- Palm-held housing of a laboratory pipette; 100,000 a year. Heights are from its foot, other positions from the plunger's axis, in mm.
- Mechanism body, pushed in from below: round, 21.8 across at height 10 and 19.8 near its top, with crush ribs at both ends. Its top pushes up with 50 N at 125.5. Two opposed barbs, 4.6 wide and reaching 10.7 out, pull down with 35 N at 121.3. Their undersides rise outward at 30 degrees and, spread by the nut, always bite 0.12 into the edges that hold them. Behind, the body has a key, 13 wide and 14.5 out, at 10 to 13, gears 7.9 wide and 14.8 out at 37 to 58, and the gears' bent axle up to 81.8.
- A 17.8 nut and the plunger show at the top.
- The index finger bears the thumb's 35 N. A cover above it has two 2.91 sockets, 17 and 24 forward.
- Ejector behind: rails up to 9 wide, 11.7 to 18 out, but below 70.5 only from 14.3 out, to clear the gears, sliding 12. Its pad stops at 107.5, its 9.9 wide catches at 82.5. Its spring, 4.2 across, stands at 85, 13.9 out, in a groove between the rails, 5.7 wide and 11.7 to 16.2 out.
- Side window: pane 10 x 27.4, centred at 45.5. Its two legs, 5 wide and 24.8 over both, have barbs, 25.7 over both, that catch behind a 1 mm wall.
- Palm section: at most 40 x 30. Wiped with ethanol.

The housing takes 50 N upward and 35 N downward from a body that enters at the foot. It is moulded in PC-ABS: two halves form the outside, a long core draws from the foot, and a slide forms the top.

- **Bore:** it can only narrow upward, from 22.4 mm between flats at the foot to 20 mm at 125.5. Twelve flats centre the body by its ribs.
- **Stops:** an 18.2 mm lip takes the body's top. Two ledges hold the sloping barbs by their inner edges only. A bite of 0.12 mm is 0.12 / tan 30° = 0.21 mm wide, which makes 2 x 4.6 x 0.21 = 1.9 mm², so 35 N gives 18 MPa, where PC-ABS yields at about 50 MPa. The bite itself crushes the edges to yield, with or without the 35 N; at yield they hold 1.9 x 50 = 95 N. Ethanol on these stressed ledges is to be tested.
- **Hook:** it reaches 24 mm beyond the front and rests on the finger. It is cored from above to 2 mm over the finger, which avoids a thick lump. Two 3 mm pegs grip the cover.
- **Ejector channel:** drawn from both ends, it meets at a 2.5 mm shelf. Below that it is open to the bore, for the body's key and gears. A tongue at the shelf carries the spring, and the shelf's edges stop the catches.
- **Section:** 34 x 26 mm.

CAD program (CadQuery, mm):

```python
"""Handle."""

from math import cos, radians, sin, sqrt, tan
import cadquery as cq

DRAFT = 0.55
PLAY = 0.2
FRONT, FLAT, BACK, CHANNEL_BACK, CHANNEL_TOP = -14, 4.2, 11.4, 20, 107.5
HALF_WIDTH, FACET_HALF, CHANNEL_HALF = 13, 9.1, (8.2, 6.6)
TOP, TOP_SLOPE, CREASE = 129, 7, 26
BORE_D, LIP, LEDGE, SPRING_SEAT, SHELF = 20, 125.5, 121.3, 85, 2.5
CHANNEL_IN = [(7, 7.1), (11, 6.8), (18.4, 5.2)]  # inside corners at the foot
HOOK_BEND, HOOK_R, HOOK_TIP, FINGER, FINGER_R = -19, 17.1, 116, (-24.7, 111), 13
HOOK_PLAN, FINGER_CROWN = ((-4, 10.9), (-40, 6.5)), 16
COVER_PLAN, COVER_SUNK = (9.6, -33.8, 5.5), 1.1  # half width at the axis, far end, half width there
PEGS, PEG_D, PEG_FOOT, PEG_LENGTH, COVER_GATE = (-17, -24), 3, 126.6, 2.9, (-10.8, 8.2)
WINDOW_Z = 45.5
WINDOW = (6.4, 25)
PANE = (10, 27.4)
PANE_SEAT = 11.75
PANE_PLACE = cq.Plane(
    origin=(0, -PANE_SEAT, WINDOW_Z),
    xDir=(1, 0, 0),
    normal=(0, -cos(radians(DRAFT)), sin(radians(DRAFT))),
)  # the seat leans with the bore, so the barbs of both the pane's legs find the same wall thickness
PUSHER_BACK = 18
PUSHER_HALF = 4.5
COLLAR = (17.8, 1.3)
ARM_WIDTH = 5


def taper(length):
    """What draft adds to a diameter over this length."""
    return 2 * length * tan(radians(DRAFT))


def turned(*outline):
    """Revolves an outline about the axis; a corner is (diameter, z)."""
    return (
        cq.Workplane("XZ")
        .polyline([(d / 2, z) for d, z in outline])
        .close()
        .revolve(360, (0, 0), (0, 1))
    )


def drafted(workplane, width, height, length, angle):
    """A rectangular block whose sides spread by this angle along its length."""
    spread = 2 * abs(length) * tan(radians(angle))
    return (
        workplane.rect(width, height)
        .workplane(offset=length)
        .rect(width + spread, height + spread)
        .loft()
    )


def both_sides(half):
    """A closed outline from its corners at +Y."""
    points = [(x, -y) for x, y in half] + list(half)[::-1]
    return points + points[:1]


def above_crest(sunk=0):
    """All that lies over the handle's sloping top and the back of the hook."""
    slope = radians(TOP_SLOPE)
    normal = cq.Vector(sin(slope), cos(slope))
    start, bend = (cq.Vector(x, TOP - x * tan(slope)) - normal * sunk for x in (30, HOOK_BEND))
    end = bend - normal * (HOOK_R - sunk) - cq.Vector(HOOK_R - sunk, 0)
    return (
        cq.Workplane("XZ")
        .moveTo(start.x, start.y)
        .lineTo(bend.x, bend.y)
        .tangentArcPoint((end.x, end.y), relative=False)
        .lineTo(-45, end.y)
        .lineTo(-45, 140)
        .lineTo(30, 140)
        .close()
        .extrude(30, both=True)
    )


def finger_room(wall=0):
    """The saddle under the hook."""
    centre, crown = FINGER_R + FINGER_CROWN, FINGER_CROWN - wall
    edge = centre - sqrt(crown**2 - 12**2)
    return (
        cq.Workplane("XY", origin=(FINGER[0], 0, FINGER[1]))
        .moveTo(0, -12)
        .lineTo(edge, -12)
        .threePointArc((centre - crown, 0), (edge, 12))
        .lineTo(0, 12)
        .close()
        .revolve(360, (0, 0), (0, 1))
    )


def cover_plan(inset):
    wide, far, narrow = COVER_PLAN
    return (
        cq.Sketch()
        .polygon(both_sides([(far + inset, narrow - inset), (0, wide - inset)]))
        .circle(BORE_D / 2 + 1.3 + inset, mode="s")
        .vertices(">X")
        .fillet(1.4 - inset)
        .reset()
        .vertices("<X")
        .fillet(2.5 - inset)
        .reset()
    )


def channel_plan(inset):
    return (
        cq.Sketch()
        .polygon(both_sides([(x - inset, y - inset) for x, y in CHANNEL_IN]))
        .vertices(">X")
        .fillet(0.4)
        .reset()
    )


def twelve_flats(across):
    """Corners of a twelve-sided outline with a flat facing +X."""
    radius = across / 2 / cos(radians(15))
    return [(radius * cos(radians(a)), radius * sin(radians(a))) for a in range(15, 360, 30)]


def handle_bore():
    """Twelve flats centre the inner body."""
    return (
        cq.Workplane("XY")
        .polyline(twelve_flats(BORE_D + taper(LIP)))
        .close()
        .workplane(offset=LIP)
        .polyline(twelve_flats(BORE_D))
        .close()
        .loft()
    )


round_tip = (
    cq.Workplane("YZ", origin=(FINGER[0], 0, HOOK_TIP + 7.5))
    .moveTo(-15, 0)
    .lineTo(-7.5, 0)
    .threePointArc((0, -7.5), (7.5, 0))
    .lineTo(15, 0)
    .lineTo(15, -12)
    .lineTo(-15, -12)
    .close()
    .extrude(-20)
)
hook = (
    cq.Workplane("XY", origin=(0, 0, HOOK_TIP - 1.5))
    .polyline(both_sides(HOOK_PLAN[::-1]))
    .close()
    .extrude(20)
    .cut(finger_room())
    .cut(round_tip)
)

# the hook is cored out under its cover
hollow = (
    cq.Workplane("XY")
    .placeSketch(
        cover_plan(1).moved(cq.Location((0, 0, 122))),
        cover_plan(0.8).moved(cq.Location((0, 0, 133))),
    )
    .loft()
    .cut(finger_room(2))
)
boss = turned((0, 120), (2 * 1.9, 120), (2 * 1.7, PEG_FOOT), (0, PEG_FOOT))
for x in PEGS:
    hollow = hollow.cut(boss.translate((x, 0, 0)))

# for the cover's sockets
peg = turned((0, 0), (PEG_D, 0), (PEG_D, PEG_LENGTH - 0.5), (PEG_D - 0.6, PEG_LENGTH), (0, PEG_LENGTH))

recess = (
    cq.Workplane("XY", origin=(0, 0, 120))
    .placeSketch(cover_plan(0))
    .extrude(14)
    .moveTo(*COVER_GATE)  # room for the cover's gate
    .circle(0.8)
    .extrude(14)
    .intersect(above_crest(COVER_SUNK))
)

side = [
    (-FLAT, HALF_WIDTH),
    (FLAT, HALF_WIDTH),
    (BACK - 0.5, FACET_HALF),
    (BACK + 0.1, CHANNEL_HALF[0]),
    (CHANNEL_BACK - 0.4, CHANNEL_HALF[1]),
]
crease = radians(CREASE)
handle = (
    cq.Workplane("XY")
    .moveTo(*side[0])
    .spline(
        [(FRONT, 0), (-FLAT, -HALF_WIDTH)],
        tangents=[
            (-1.2 * cos(crease), -1.2 * sin(crease)),
            (1.2 * cos(crease), -1.2 * sin(crease)),
        ],
        scale=False,
        includeCurrent=True,
    )
    .polyline([(x, -y) for x, y in side[1:]], includeCurrent=True)
    .threePointArc((CHANNEL_BACK, 0), side[-1])
    .polyline(side[-2:0:-1], includeCurrent=True)
    .close()
    .extrude(TOP + 5)
    .edges("|Z")
    .edges(">X")
    .fillet(1.5)
    .faces("<Z")
    .edges()
    .chamfer(0.3)
    .union(hook)
    .cut(above_crest())
)
handle = handle.edges().filter(lambda e: e.positionAt(0.5).x < FRONT - 1).fillet(0.6)

# room for the thumb pad
thumb_room = (
    cq.Workplane("XZ")
    .polyline([(BACK, CHANNEL_TOP), (25, CHANNEL_TOP), (25, TOP + 3), (BACK - 0.24, TOP + 3)])
    .close()
    .extrude(15, both=True)
)
handle = handle.cut(thumb_room).cut(hollow).cut(recess)
for x in PEGS:
    handle = handle.union(peg.translate((x, 0, PEG_FOOT)))

# bore and lip for the inner body
handle = handle.cut(handle_bore()).cut(
    turned(
        (0, LIP),
        (COLLAR[0] + 0.4, LIP),
        (COLLAR[0] + 0.4, LIP + 1),
        (19, LIP + 1),
        (19.3, TOP + 3),
        (0, TOP + 3),
    )
)
# ledges for its snap arms
handle = handle.cut(
    drafted(cq.Workplane("XY", origin=(0, 0, LEDGE)), ARM_WIDTH + 0.6, BORE_D + 2.2, 10, 1)
)

# ejector channel, with a tongue for the spring
shelf = SPRING_SEAT - SHELF
channel = (
    cq.Workplane("XY")
    .placeSketch(
        channel_plan(0),
        channel_plan(taper(shelf) / 2).moved(cq.Location((0, 0, shelf))),
    )
    .loft(ruled=True)
)
pusher_room = drafted(
    cq.Workplane("XY", origin=((BACK + PUSHER_BACK + 0.4) / 2, 0, CHANNEL_TOP)),
    PUSHER_BACK + 0.4 - BACK,
    2 * PUSHER_HALF + 0.7,
    SPRING_SEAT - CHANNEL_TOP,
    -DRAFT,
)
tongue_place = (BACK + taper(CHANNEL_TOP - SPRING_SEAT) / 2, 0, shelf)
tongue = cq.Workplane("XY", origin=tongue_place).box(4.2, 4.2, SHELF, centered=(False, True, False))
tongue_room = (
    cq.Workplane("XY", origin=tongue_place)
    .box(6, 2 * PUSHER_HALF - 0.1, SHELF, centered=(False, True, False))
    .cut(tongue)
)
handle = handle.cut(channel).cut(pusher_room).cut(tongue_room)

# window
pane_room = drafted(cq.Workplane(PANE_PLACE), PANE[0] + PLAY, PANE[1] + PLAY, 2, 3)
gate_room = drafted(cq.Workplane(PANE_PLACE), 1.4, 4, 2, 3).translate((PANE[0] / 2, 0, 0))  # room for the pane's gate
handle = (
    handle.cut(pane_room.union(gate_room))
    .cut(drafted(cq.Workplane(PANE_PLACE), *WINDOW, -3, -1.5))
)

result = handle
```
